This is the blade for the two rotors of a folding drone that turn clockwise seen from above, two to a rotor and 800,000 a year. It swings on a 3 mm post that stands 6.5 mm from the rotor axis, in a 2.2 mm gap between hub and cap, and must fold back past a 4 mm stem on the axis; to pass the drone's body it may reach no more than 60 mm from that axis. Turning at up to 7,700 rpm, it must carry up to 0.25 N of lift, and it must survive striking furniture.

Lift at low power wants a long blade, and the body allows a 60 mm radius. The tip ends 51 mm from the post, so the rotor reaches 57.5 mm.

Polypropylene bends and springs back when it hits something. It is also light: with about 0.42 g centred 26.5 mm out, the pull at 806 rad/s is some 7 N. The eye carries that on two walls of 1.6 × 2 mm, at 1.1 MPa.

The eye is 2 mm thick in the 2.2 mm gap and has a 3.2 mm bore, so spin alone flings the blade straight. At 6.4 mm across, it clears the stem by 1.3 mm.

Seen from above, the chord is widest, 12.6 mm, near the root, where the air is slow, and narrows to 6 mm near the tip. Pitch falls from about 20° to 15° along the same length. Both edges are 0.7 mm thick, blunt enough for the mould to fill.

The model, in build123d:

```python
"""Blade CW. The origin lies on the post's axis, 6.5 mm from the rotor's, halfway up the eye; x runs to the tip and z up."""

from functools import cache
from build123d import *

BLADE_ROOT_T = 2
BLADE_EYE_D = 6.4
BLADE_BORE = 3.2
BLADE_PAD_L = 7
BLADE_ROWS = [
    (2, 2.2, 0, -2.2, 0, 0.05, 1.3),
    (3.8, 4.4, 0.3, -3.8, -0.3, 0.1, 1.3),
    (6, 5.4, 0.8, -5.3, -1.1, 0.3, 1.2),
    (9, 5.7, 1.6, -6.6, -2.3, 0.6, 1.1),
    (11.5, 5.6, 1.9, -7, -2.8, 0.8, 1.1),
    (25, 4.6, 1.9, -5.6, -1.7, 0.7, 1),
    (48.5, 3, 1.4, -3, -0.2, 0.45, 0.85),
    (51, 2, 1.1, -2.2, 0.1, 0.25, 0.8),
]
BLADE_STATIONS, BLADE_BULGE = [0, 0.15, 0.4, 0.7, 1], [0, 0.65, 1, 0.7, 0]  # along the chord, and the share of camber and thickness there
BLADE_EDGE_T = 0.7  # blunt enough to fill


def even(rows, count):
    """Rows at even steps, on curves that pass through the given ones and never overshoot them."""
    rates = [[(v - u) / (b[0] - a[0]) for u, v in zip(a, b)] for a, b in zip(rows, rows[1:])]
    slopes = [rates[0], *([2 * p * q / (p + q) if p * q > 0 else 0 for p, q in zip(a, b)] for a, b in zip(rates, rates[1:])), rates[-1]]
    out = []
    for i in range(count):
        at = rows[0][0] + (rows[-1][0] - rows[0][0]) * i / (count - 1)
        k = max(j for j in range(len(rows) - 1) if rows[j][0] <= at + 1e-9)
        h = rows[k + 1][0] - rows[k][0]
        t = (at - rows[k][0]) / h
        out.append([(1 + 2 * t) * (1 - t) ** 2 * a + t * (1 - t) ** 2 * h * p + t * t * (3 - 2 * t) * b + t * t * (t - 1) * h * q for a, b, p, q in zip(rows[k], rows[k + 1], slopes[k], slopes[k + 1])])
    return out


def blade_line(row, lift=0):
    """Points of a blade section from the leading to the trailing edge: its middle line, or its upper (1) or lower (-1) face."""
    x, lead_y, lead_z, trail_y, trail_z, camber, thickness = row
    points = []
    for t, bulge in zip(BLADE_STATIONS, BLADE_BULGE):
        half = (BLADE_EDGE_T + (thickness - BLADE_EDGE_T) * bulge) / 2
        points.append(Vector(x, lead_y + (trail_y - lead_y) * t, lead_z + (trail_z - lead_z) * t + camber * bulge + lift * half))
    return points


def blade_rows():
    return even(BLADE_ROWS, 33)


@cache
def make_blade_ccw():
    sections = []
    for row in blade_rows():
        upper, lower = blade_line(row, 1), blade_line(row, -1)
        faces = [Edge.make_spline(points, parameters=BLADE_STATIONS) for points in (upper, lower)]
        sections.append(Wire([faces[0], Edge.make_line(upper[-1], lower[-1]), faces[1], Edge.make_line(lower[0], upper[0])]))
    with BuildPart() as blade:
        add(Solid.make_loft(sections))
        with BuildSketch():
            Circle(BLADE_EYE_D / 2)
            Polygon((0.5, -BLADE_EYE_D / 2 + 0.1), (BLADE_PAD_L - 3, -2.6), (BLADE_PAD_L, -0.6), (BLADE_PAD_L, 0.6), (BLADE_PAD_L - 3, 2.6), (0.5, BLADE_EYE_D / 2 - 0.1), align=None)
        extrude(amount=BLADE_ROOT_T / 2, both=True)
        Hole(BLADE_BORE / 2, 2)
    return blade.part


with BuildPart() as blade:
    add(make_blade_ccw())
    mirror(about=Plane.XZ, mode=Mode.REPLACE)

result = blade.part
```
